The last gear of a brush-roller drive also has to carry and turn the roller's end. Datum: the gearbox's outer face on the roller's axis, z into the gearbox, in mm. An acetal pinion, module 0.8, 13 teeth, shift +0.3, lies 17.6 from the axis at z 2.3 to 7.8. The ratio asks for 31 teeth here. Above z 7.8 another wheel sweeps to within 1.4 of the axis. On the axis a fixed pin of the gearbox's cover, 2 across, ends at z 7.5 and keeps the gear from sliding inward. A sintered bush, bore 8, sits at z -6 to 2. The roller's end face is at z -6.7, with a square socket 5.7 wide and 6.3 deep. Users take the roller out by dropping its far end first, then drawing it off at a slant, and put it back the same way. Speed is 1,150 rpm, torque 0.05 N m, at a jam 0.17. Hair and fine dust are about. Make it for 1,000,000 a year.

Gear, journal and coupling share one axis, so one PA6 moulding does all three and no joint between them can slip. Nylon runs quietly against the acetal pinion.

The wheel is 5 mm wide, from z 2.3 to 7.3, below the sweeping neighbour. Its profile shift of -0.3 answers the pinion's +0.3. At a jam the teeth carry 170 / 12.4 = 14 N. Behind the rim the wheel is hollowed to a 1.6 mm web, so that it cools evenly and stays round.

The journal runs through the whole bush. It is 7.9 mm across as far as z -2.2, with 0.1 mm of play, and then narrows with its draft to 7.8 at its end, where the play is nearly 0.2 mm. Beyond it stands a square peg, 5.6 mm wide and 5.5 long. Its sides taper by 5°, so the roller can tilt as it comes off and finds its own way back on. At the socket's mouth the peg still nearly fills the square, and a jam twists it with only about 5 MPa. A narrow hole along the axis avoids a thick core. It stops at z 4.5, so the hub's inner end stays closed and can run against the cover's pin, 0.2 mm away.

The model, in CadQuery:

```python
"""Roller output. Its tapered square peg lets the roller tilt in and out."""

import math
import cadquery as cq

THIN = 1.6
DRAFT = 0.6
SHIFT, BACKLASH = 0.3, 0.12  # in modules: pinions plus, wheels minus; taken off each tooth
BUSH_8 = (8, 12, 8)
ROLLER_STAGES = [(0.8, 13, 39), (0.8, 13, 31)]
PEG = 5.6


def teeth(module, count, shift, z0, z1):
    """20 degree involute teeth, the first one on +x."""
    pressure, pitch = math.radians(20), module * count / 2
    base, tip, root = pitch * math.cos(pressure), pitch + module * (1 + shift), pitch - module * (1.25 - shift)
    foot = max(base, root)

    def involute(a):
        return math.tan(a) - a

    def half(r):
        return (math.pi / 2 + 2 * shift * math.tan(pressure) - BACKLASH) / count + involute(pressure) - involute(math.acos(min(base / r, 1)))

    def at(r, side, tooth=0):
        angle = tooth * math.tau / count + side * half(r)
        return r * math.cos(angle), r * math.sin(angle)

    outline = cq.Workplane("XY", origin=(0, 0, z0)).moveTo(*at(root, -1))
    for k in range(count):
        if foot > root:
            outline = outline.lineTo(*at(foot, -1, k))
        outline = (
            outline.threePointArc(at((foot + tip) / 2, -1, k), at(tip, -1, k))
            .lineTo(*at(tip, 1, k))
            .threePointArc(at((foot + tip) / 2, 1, k), at(foot, 1, k))
        )
        if foot > root:
            outline = outline.lineTo(*at(root, 1, k))
        outline = outline.lineTo(*at(root, -1, k + 1))
    return outline.close().extrude(z1 - z0)


def gear_wheel(module, count, z0, z1, hub):
    """A moulded wheel: toothed rim, thin web and hub."""
    rim = module * (count - 2 * (1.25 + SHIFT)) - 3
    wheel = teeth(module, count, -SHIFT, z0, z1)
    depth = z1 - z0 - THIN
    top = cq.Workplane("YX", origin=(0, 0, z1))
    core = top.circle(hub / 2).extrude(depth, taper=-2)
    return wheel.cut(top.circle(rim / 2).extrude(depth, taper=2).cut(core))


gear = gear_wheel(ROLLER_STAGES[1][0], ROLLER_STAGES[1][2], 2.3, 7.3, 6)

journal = cq.Workplane("YX", origin=(0, 0, 2.3)).circle((BUSH_8[0] - 0.1) / 2).extrude(4.5)
journal_end = cq.Workplane("YX", origin=(0, 0, -2.2)).circle((BUSH_8[0] - 0.1) / 2).extrude(4.1, taper=DRAFT)
peg = (
    cq.Workplane("YX", origin=(0, 0, -6.3))
    .placeSketch(cq.Sketch().rect(PEG, PEG).vertices().fillet(0.8))
    .extrude(5.5, taper=5)
)
bore = cq.Workplane("XY", origin=(0, 0, -11.8)).circle(2.5 / 2).extrude(16.3, taper=DRAFT)

result = gear.union(journal).union(journal_end).union(peg).cut(bore)
```
